- Connects a robot's utensil handle to a wide, thin pizza peel.
- Datum: the step on the handle, x forward, z = 0 on its seat. The seat is 28 mm wide and 26 mm long, with M5 threads at x = 7 and 19 mm.
- The peel is 320 mm wide and 2 mm thick. Its upper face starts at x = 120.2, z = −34.6 mm and rises forward at 16°.
- The peel's four holes for M4 screws lie 16 and 28 mm from its back edge, at y = ±85 mm. The screws come from below. Its slots begin at 50 mm.
- Peel and pizza weigh 1.1 kg, centred 163 mm in front of the peel's back edge. Allow double for jerks.
- Hot food, flour, daily washing.
- 40 a year.

The piece must drop 35 mm, turn up again and widen from 28 mm to screws 170 mm apart. One bent sheet does all of that with no joints to trap dough. I choose 304 for washing, laser cut and bent, then tumbled to take off the edges.

It runs level for 42 mm, slopes down at 24° for 85 mm, then turns up to the peel's 16° for 36 mm. It ends 14 mm before the slots. Both bends have a 5 mm inside radius.

On the slope it forks into two arms, 24 mm wide at the screws. Holding the thin peel at y = ±85 mm stops it rolling under an off-centre pizza.

The weakest section is at the front M5 hole: 2 × 1.1 × 9.81 × 0.258 m = 5.6 N m on 60 mm³ gives 93 MPa. At 3 mm it would be 165 MPa, about three quarters of yield. The 4 mm thickness also gives the M4 threads nearly six turns.

CAD program (CadQuery, mm):

```python
"""Peel neck. x = 0 lies 40 mm behind the handle's step, and z = 0 on its seat."""

from math import atan2, cos, radians, sin
import cadquery as cq

CLEARANCE = {3: 3.4, 4: 4.5, 5: 5.5, 6: 6.6, 8: 8.5}


def polar(r, angle):
    return r * cos(radians(angle)), r * sin(radians(angle))


HANDLE_W = 28
HANDLE_GRIP = 40
HANDLE_HOLES = (47, 59)
PEEL_W = 320
NECK_T, NECK_RADIUS, NECK_RUNS, NECK_DROP, PEEL_PITCH = 4, 5, (42, 85, 36), 24, 16
FORK_Y, FORK_HOLES, UTENSIL_SCREW = 85, (16, 28), 4


def outline(corners):
    """A sketch through (x, y) or (x, y, radius) corners, counterclockwise."""
    points = [c[:2] for c in corners]
    sketch = cq.Sketch().polygon([*points, points[0]])
    for x, y, radius in (c for c in corners if len(c) == 3):
        sketch = sketch.reset().vertices(cq.selectors.NearestToPointSelector((x, y, 0))).fillet(radius)
    return sketch.reset()


def both_sides(half):
    """Corners of one half, completed across the x axis."""
    return [*half, *[(c[0], -c[1], *c[2:]) for c in half[::-1] if c[1]]]


def bent_section(points, thickness, radius):
    """The edge view of a strip whose right face runs through the points, with its bends."""
    ways = [atan2(b[1] - a[1], b[0] - a[0]) for a, b in zip(points, points[1:])]
    right, left = [], []
    for p, before, after in zip(points, [ways[0], *ways], [*ways, ways[-1]]):
        reach, way = thickness / cos((after - before) / 2), (after + before) / 2
        radii = [] if after == before else [radius + thickness, radius][::1 if after > before else -1]
        right.append((*p, *radii[:1]))
        left.append((p[0] - reach * sin(way), p[1] + reach * cos(way), *radii[1:]))
    return outline(right + left[::-1])


def neck_points():
    """The neck's underside: along the handle, down, and up again at the peel's pitch."""
    points = [(HANDLE_GRIP + 0.5, 0)]
    for run, angle in zip(NECK_RUNS, (0, -NECK_DROP, PEEL_PITCH)):
        points.append((points[-1][0] + polar(run, angle)[0], points[-1][1] + polar(run, angle)[1]))
    return points


def neck_plan(start, end):
    """The fork's outline, with x along its sloping run from the first bend."""
    run = NECK_RUNS[1]
    return outline(both_sides([(start, -HANDLE_W / 2), (0.16 * run, -HANDLE_W / 2, 12), (0.7 * run, -FORK_Y - 12, 25), (end, -FORK_Y - 12), (end, -FORK_Y + 12),
                               (0.86 * run, -FORK_Y + 12, 10), (0.46 * run, 0, 40)]))


def sloping_plane(point, angle):
    """A plane at an (x, z) point, its x axis rising at the angle."""
    c, s = polar(1, angle)
    return cq.Plane(origin=(point[0], 0, point[1]), xDir=(c, 0, s), normal=(-s, 0, c))


FORK_SCREWS = [(x, k * FORK_Y) for x in FORK_HOLES for k in (-1, 1)]

points = neck_points()
strip = (
    cq.Workplane("XZ", origin=(0, PEEL_W / 2, 0))
    .placeSketch(bent_section(points, NECK_T, NECK_RADIUS))
    .extrude(PEEL_W)
)
fork = (
    cq.Workplane(sloping_plane(points[1], -NECK_DROP))
    .workplane(offset=-100)
    .placeSketch(neck_plan(-100, 200))
    .extrude(200)
)
handle_top = cq.Workplane("XY", origin=(0, 0, NECK_T))
peel_top = cq.Workplane(sloping_plane(points[2], PEEL_PITCH)).workplane(offset=NECK_T)

result = (
    strip.intersect(fork)
    .copyWorkplane(handle_top)
    .pushPoints([(x, 0) for x in HANDLE_HOLES])
    .hole(CLEARANCE[5], NECK_T)
    .copyWorkplane(peel_top)
    .pushPoints(FORK_SCREWS)
    .hole(UTENSIL_SCREW, NECK_T)
)
```
